A palletizing robot needs a hollow arm between elbow housing and wrist. Datum: its own axis x, measured from the elbow; y up.

- Elbow end, x 45: twelve M10 screws from the wrist side on 204, from 15°; a plate 156 across enters 8; dowel 8 at y 94.
- Wrist end, x 1530: spigot 108, 6 long; eight M10 on 138 at ±12° and ±36° about the +y and -y directions; dowel 8 at y -69.
- Inside: a guard tube 87 across on the axis, centred at the wrist end; an air hose of 10 and a signal cable of 7 beside it.
- Outlets on top, y 120: M22 x 1.5 for the air at x 1370, M16 x 1.5 for the signal socket at x 1432, with hand access to fit them.
- M8 equipment threads in pairs on top: x 370 and 522, z ±66; x 1113, z ±56.
- M10 x 1 test port.
- Load: 190 kg at x 1730 with 1 g of extra acceleration; drive peak 11,000 N m.

Weight here counts at full reach, and the arm must be a closed tube with room for shafts, hose and cable. A cored sand casting in A356, heat treated to T6, gives both.

The tube tapers from 166 across to 126, with walls of 10. Near the elbow the load gives 190 x 9.81 x 2 x 1.585 = 5,900 N m; over 180,000 mm³ that is 33 MPa. The root of the flange is harder worked, so the wall flares to 19 there and the flange is 30 thick. I estimate 148 MPa in its corner at the drive's peak, against 165 at yield, which needs a test.

The plate's seat is 8.3 deep, so that the flange closes on the housing and not on the plate. A hump near the wrist lifts the outlets to y 120 and gives hose and cable room to turn upward. Its sloping rear face has an opening for a cover. At 80 x 52 it passes fingers but no hand, and it ends about 120 short of the air outlet and 180 short of the signal outlet. So a second opening, 110 x 52, lies in the hump's +z side, just below both. It takes a hand up to the thumb, which pushes the hose into its fitting and draws in the signal cable; that is joined to its socket outside, and wound back first by the turns of the thread. The tube under the hump alone, open on top, has 54,000 mm³ there, and the load's 1,460 N m give 27 MPa in bending. The cover's seat is milled 2 into the hump's side. That leaves 9 of wall, and the M5 threads run right through it. Along its lower edge the seat also cuts into the tube, and leaves 7 of the 10 there. I ask the designer of the covers for a steel one of 156 x 66 x 5, with a flat gasket of 2 and four M5 x 16 on 130 x 40, fitted with a thread locker that also seals. Ribs run along both sides of the tube there, and one of them holds the test port.

The part in build123d (millimetres):

```python
"""Forearm."""

import math
from collections import namedtuple
from functools import cache
from build123d import *

DRAFT = 1.5
SLOPE = math.tan(math.radians(DRAFT))
LEAD_IN = 0.8  # chamfer of seats, spigots and shaft ends
PITCH = {3: 0.5, 4: 0.7, 5: 0.8, 6: 1, 8: 1.25, 10: 1.5, 12: 1.75, 16: 2, 20: 2.5, 22: 1.5}
CLEAR = {3: 3.4, 4: 4.5, 5: 5.5, 6: 6.6, 8: 9, 10: 11, 12: 13.5, 16: 17.5, 20: 22}
PZ = Plane.XY
PY, NY = Plane((0, 0, 0), (1, 0, 0), (0, 1, 0)), Plane.XZ  # u, v = x, -z and x, z
PX, NX = Plane.YZ, Plane((0, 0, 0), (0, 1, 0), (-1, 0, 0))  # u, v = y, z and y, -z
Facing = namedtuple("Facing", "name side at d top floor")
Seat = namedtuple("Seat", "name side points d top floor mouth", defaults=[None])
Pocket = namedtuple("Pocket", "name side corners top floor")
BackFace = namedtuple("BackFace", "name side at d rim top floor lead_in", defaults=[False])
Drilled = namedtuple("Drilled", "name side points d top depth reamed", defaults=[False])
Tapped = namedtuple("Tapped", "name side points d top depth pitch", defaults=[None])
Groove = namedtuple("Groove", "name side at d bore top floor")
Slot = namedtuple("Slot", "name side corners top floor")
MIDDLE = [(0, 0)]
PORT_D, PORT_PITCH = 10, 1  # test port, for a DIN 908 plug
SIGNAL_D, SIGNAL_PITCH = 16, 1.5  # mounting thread of the gripper lead's sockets: M12, A-coded, IEC 61076-2-101


def polar(radius, angle, about=(0, 0)):
    return about[0] + radius * math.cos(math.radians(angle)), about[1] + radius * math.sin(math.radians(angle))


def ring_of(d, count, start=0, about=(0, 0)):
    return [polar(d / 2, start + k * 360 / count, about) for k in range(count)]


def oblong(u0, u1, v0, v1, radius):
    return [(u0, v0, radius), (u1, v0, radius), (u1, v1, radius), (u0, v1, radius)]


def outline(corners, inset=0.0, z=0.0):
    """A closed wire of lines and arcs through corners (x, y, radius), moved inward by inset."""
    spots = [Vector(c[0], c[1], z) for c in corners]
    sense = math.copysign(1, sum(a.cross(b).Z for a, b in zip(spots, spots[1:] + spots[:1])))
    bends = []
    for k, spot in enumerate(spots):
        into, out = (spot - spots[k - 1]).normalized(), (spots[(k + 1) % len(spots)] - spot).normalized()
        turn = math.atan2(into.cross(out).Z, into.dot(out))
        spot = spot + Vector(0, 0, sense).cross(into + out).normalized() * (inset / math.cos(turn / 2))
        radius = corners[k][2] - inset * math.copysign(1, turn * sense) if corners[k][2:] and corners[k][2] else 0
        run = radius * math.tan(abs(turn) / 2)
        crown = spot + (out - into).normalized() * radius * (1 / math.cos(turn / 2) - 1) if radius else None
        bends.append((spot - into * run, crown, spot + out * run))
    edges = []
    for (start, crown, end), following in zip(bends, bends[1:] + bends[:1]):
        if crown is not None:
            edges.append(Edge.make_three_point_arc(start, crown, end))
        if (following[0] - end).length > 1e-6:
            edges.append(Edge.make_line(end, following[0]))
    return Wire(edges)


def prism(corners, z0, z1):
    return Solid.extrude(Face(outline(corners, z=z0)), (0, 0, z1 - z0))


def turned(profile):
    """A solid of revolution about z through corners (radius, z, rounding)."""
    return Solid.revolve(Plane.XZ * Face(outline(profile)), 360, Axis.Z)


def rod(d, z0, z1, at=(0, 0)):
    return Solid.make_cylinder(d / 2, z1 - z0, Plane((*at, z0)))


def slab(corners, z0, z1, parting, edge=0):
    """A cast plate: the outline lies at the parting, both halves have draft, and the rims are rounded by edge."""
    levels = sorted({z0, parting, z1})
    solid = Solid.make_loft([outline(corners, abs(z - parting) * SLOPE, z) for z in levels], ruled=True)
    rims = [e for z in (z0, z1) if z != parting for e in solid.edges() if abs(e.center().Z - z) < 1e-4]
    return solid.fillet(edge, rims) if edge else solid


def roofed(solid, z0, z1, side):
    """Gives draft to the ends of a solid that stands across the parting. side: the plane of the parting."""
    return solid & side * slab(oblong(-400, 400, z0, z1, 0), -200, 200, 0)


def cross_disc(d, z0, z1, edge, side):
    return roofed(turned([(0, z0 - 0.2), (d / 2, z0 - 0.2, edge), (d / 2, z1 + 0.2, edge), (0, z1 + 0.2)]), z0, z1, side)


def beam(rows, parting, count=24):
    """A flowing body along x through rows (x, y0, y1, z0, z1, edge radius), with draft from the parting or, if that is None, from its middle."""
    rates = [[(v - u) / (b[0] - a[0]) for u, v in zip(a, b)] for a, b in zip(rows, rows[1:])]
    slopes = [rates[0], *([2 * p * q / (p + q) if p * q > 0 else 0 for p, q in zip(a, b)] for a, b in zip(rates, rates[1:])), rates[-1]]
    sections = []
    for i in range(count):
        x = rows[0][0] + (rows[-1][0] - rows[0][0]) * i / (count - 1)
        k = max(j for j in range(len(rows) - 1) if rows[j][0] <= x)
        h = rows[k + 1][0] - rows[k][0]
        t = (x - rows[k][0]) / h
        x, y0, y1, z0, z1, edge = [(1 + 2 * t) * (1 - t) ** 2 * a + t * (1 - t) ** 2 * h * p + t * t * (3 - 2 * t) * b + t * t * (t - 1) * h * q
                                   for a, b, p, q in zip(rows[k], rows[k + 1], slopes[k], slopes[k + 1])]
        widest = (z0 + z1) / 2 if parting is None else parting
        low, high = (widest - z0) * SLOPE, (z1 - widest) * SLOPE
        corners = [(y0 + low, z0, edge), (y1 - low, z0, edge), (y1, widest), (y1 - high, z1, edge), (y0 + high, z1, edge), (y0, widest)]
        sections.append(Plane.YZ * outline(corners, z=x))
    return Solid.make_loft(sections)


def tap_drill(d, pitch=None):
    return round(d - (pitch or PITCH[d]) + 0.001, 1) if d != 12 else 10.2


def tap_runout(d, pitch=None):
    """How far the drilled hole goes on under a thread."""
    return 3 * (pitch or PITCH[d])


def port(name, side, points, top, depth):
    return Tapped(name, side, points, PORT_D, top, depth, PORT_PITCH)


def cutters(cut):
    """The solids that one machined feature takes away."""
    if isinstance(cut, (Pocket, Slot)):
        return [cut.side * prism(cut.corners, cut.floor, cut.top)]
    if isinstance(cut, (Facing, Groove)):
        return [cut.side * rod(cut.d, cut.floor, cut.top, cut.at)]
    r = cut.d / 2
    if isinstance(cut, BackFace):
        edge = [(r - LEAD_IN, cut.top), (r, cut.top - LEAD_IN)] if cut.lead_in else [(r, cut.top)]
        return [cut.side * (Pos(*cut.at) * turned([(r, cut.floor), (cut.rim / 2 + 10, cut.floor), (cut.rim / 2 + 10, cut.top), *edge]))]
    if isinstance(cut, Seat):
        mouth = [(r, cut.top)] if cut.mouth is None else [(r, cut.mouth - LEAD_IN), (r + LEAD_IN, cut.mouth)]
        profile = [(0, cut.floor), (r, cut.floor), *mouth, (0, mouth[-1][1])]
    else:
        floor = cut.top - cut.depth
        profile = [(r, floor), (r, cut.top), (0, cut.top)]
        if isinstance(cut, Tapped):
            r = tap_drill(cut.d, cut.pitch) / 2
            profile = [(r, floor - tap_runout(cut.d, cut.pitch)), (r, floor), *profile]
        profile = [(0, profile[0][1] - r * math.tan(math.radians(20))), *profile]
    tool = turned(profile)
    return [cut.side * (Pos(*p) * tool) for p in cut.points]


def machine(cuts):
    """Cuts the features into the part that is being built, in their order."""
    for cut in cuts:
        add(cutters(cut), mode=Mode.SUBTRACT, clean=False)


FORE_X = 45
FORE_FLANGE = 224
FORE_PILOT = 156
FORE_BOLTS = ring_of(204, 12, 15)  # on hardened washers, drawn to 34 kN: 155 MPa on the casting
DOWEL_D, DOWEL_IN, DOWEL_OUT, FORE_DOWEL, WRIST_DOWEL = 8, 12, 8, (94, 0), (-69, 0)
WRIST_X, WRIST_FLANGE, WRIST_PILOT, FORE_FLANGE_T = 1530, 160, 108, 30
WRIST_BOLTS = [polar(69, side + a) for side in (0, 180) for a in (-36, -12, 12, 36)]
PLATE_PLAY = 0.3  # in front of the bearing plate, so that the flange closes on the housing
SHAFT_GUARD_SEAT = 87.5  # the forearm's mouth centres the shaft guard before the wrist goes on
FORE_SKIN = [(0, FORE_X + 10), (96, FORE_X + 10), (83, FORE_X + 100, 400), (82, 620, 2000), (69, 1180, 2000), (63, WRIST_X - 10), (0, WRIST_X - 10)]
FORE_ROOM = [(0, FORE_X - 135), (73, FORE_X - 90), (73, FORE_X + 30), (72, 620), (59, 1180), (53, WRIST_X - 44), (40, WRIST_X - 16), (40, WRIST_X + 80), (0, WRIST_X + 110)]
HUMP_TOP, HUMP_SLANT, HUMP_START = 120, 21, (1215, 94)
HUMP = [(1095, 20, 12), (1095, 52, 14), (1286, HUMP_TOP + 4, 40), (1476, HUMP_TOP + 4, 16), (1490, 20, 12)]
HATCH = Plane((*HUMP_START, 0), (*polar(1, HUMP_SLANT), 0), (*polar(1, HUMP_SLANT + 90), 0))
HATCH_BOLTS = [(u, v) for u in (-52, 52) for v in (-26, 26)]
# In the hump's side, where a hand reaches both outlets from below
HAND_HOLE, HAND_FACE = oblong(1338, 1448, 51, 103, 12), 46
HAND_SEAT = [(1300, 44, 11), (1496, 39, 11), (1496, 130, 11), (1300, 130, 11)]  # its lower edge follows the tube's taper
HAND_BOLTS = [(x, y) for x in (1328, 1458) for y in (57, 97)]
FORE_RIB = [(1270, -12, 12, -50, 50, 8), (1340, -24, 24, -70, 70, 9), (1430, -26, 26, -74, 74, 9), (WRIST_X - 12, -26, 26, -74, 74, 9)]
FORE_LUGS = [(370, 66, 64), (522, 66, 64), (1113, 56, 56)]  # x, z to each side, height
OUTLETS, FORE_VENT = [(1370, 0), (1432, 0)], (1473, 0)  # the plug opens the dry tube for the leak test
FOREARM_CUTS = [
    Facing("elbow face", NX, (0, 0), FORE_FLANGE + 8, -FORE_X + 8, -FORE_X),
    Seat("bearing plate seat", NX, MIDDLE, FORE_PILOT, -FORE_X, -FORE_X - 8 - PLATE_PLAY, -FORE_X),
    BackFace("screw face", NX, (0, 0), 183.6, FORE_FLANGE, -FORE_X - FORE_FLANGE_T, -FORE_X - FORE_FLANGE_T - 12),
    Drilled("elbow screws", NX, FORE_BOLTS, CLEAR[10], -FORE_X, FORE_FLANGE_T + 1),
    Drilled("elbow dowel", NX, [FORE_DOWEL], DOWEL_D, -FORE_X, DOWEL_OUT + 2, True),
    Facing("wrist face", PX, (0, 0), WRIST_FLANGE + 8, WRIST_X + 7, WRIST_X),
    Seat("wrist pilot", PX, MIDDLE, WRIST_PILOT, WRIST_X, WRIST_X - 8, WRIST_X),
    Seat("shaft guard seat", PX, MIDDLE, SHAFT_GUARD_SEAT, WRIST_X - 8, WRIST_X - 28),
    Tapped("wrist screws", PX, WRIST_BOLTS, 10, WRIST_X, 28),
    Drilled("wrist dowel", PX, [WRIST_DOWEL], DOWEL_D, WRIST_X, DOWEL_IN, True),
    Pocket("outlet face", PY, oblong(1262, 1500, -62, 62, 11), HUMP_TOP + 5, HUMP_TOP),
    Tapped("air outlet", PY, OUTLETS[:1], 22, HUMP_TOP, 20),
    Tapped("signal outlet", PY, OUTLETS[1:], SIGNAL_D, HUMP_TOP, 20, SIGNAL_PITCH),
    *[Tapped("lugs", PY, [(x, -z), (x, z)], 8, y + 1, 12) for x, z, y in FORE_LUGS],
    Pocket("hatch face", HATCH, oblong(-72, 90, -62, 62, 11), 8, 0),
    Tapped("hatch screws", HATCH, HATCH_BOLTS, 5, 0, 11),
    Pocket("hand opening face", PZ, HAND_SEAT, HAND_FACE + 10, HAND_FACE),
    Tapped("hand opening screws", PZ, HAND_BOLTS, 5, HAND_FACE, 14),  # right through the wall
    Seat("vent face", PZ, [FORE_VENT], 22, 76, 72),
    port("vent", PZ, [FORE_VENT], 72, 26),
]


@cache
def forearm_skin():
    with BuildPart() as skin:
        add(PX * turned(FORE_SKIN))
        add([PX * cross_disc(FORE_FLANGE, FORE_X - 5.5, FORE_X + FORE_FLANGE_T + 5, 4, NY), PX * cross_disc(WRIST_FLANGE, WRIST_X - 24, WRIST_X + 5, 5, NY)])
        add(slab(HUMP, -48, 48, 0, 9))
        add(beam(FORE_RIB, 0, 10))
        add([slab(oblong(x - 14, x + 14, 14, y + 2, 10), -z - 12, z + 12, 0, 7) for x, z, y in FORE_LUGS])
    return skin.part


@cache
def forearm_room():
    with BuildPart() as room:
        add(PX * turned(FORE_ROOM))
        add(slab([(1120, 10, 12), (1120, 42, 14), (1290, HUMP_TOP - 14, 30), (1464, HUMP_TOP - 14, 12), (1472, 10, 12)], -37, 37, 0, 6))
        add(Pos(*HUMP_START) * Rot(0, 0, HUMP_SLANT) * slab(oblong(-40, 40, -40, 60, 12), -26, 26, 0, 8))
        add(slab(HAND_HOLE, 20, HAND_FACE + 8, HAND_FACE + 8))
    return room.part


with BuildPart() as forearm:
    add(forearm_skin())
    add(forearm_room(), mode=Mode.SUBTRACT)
    machine(FOREARM_CUTS)

result = forearm.part
```
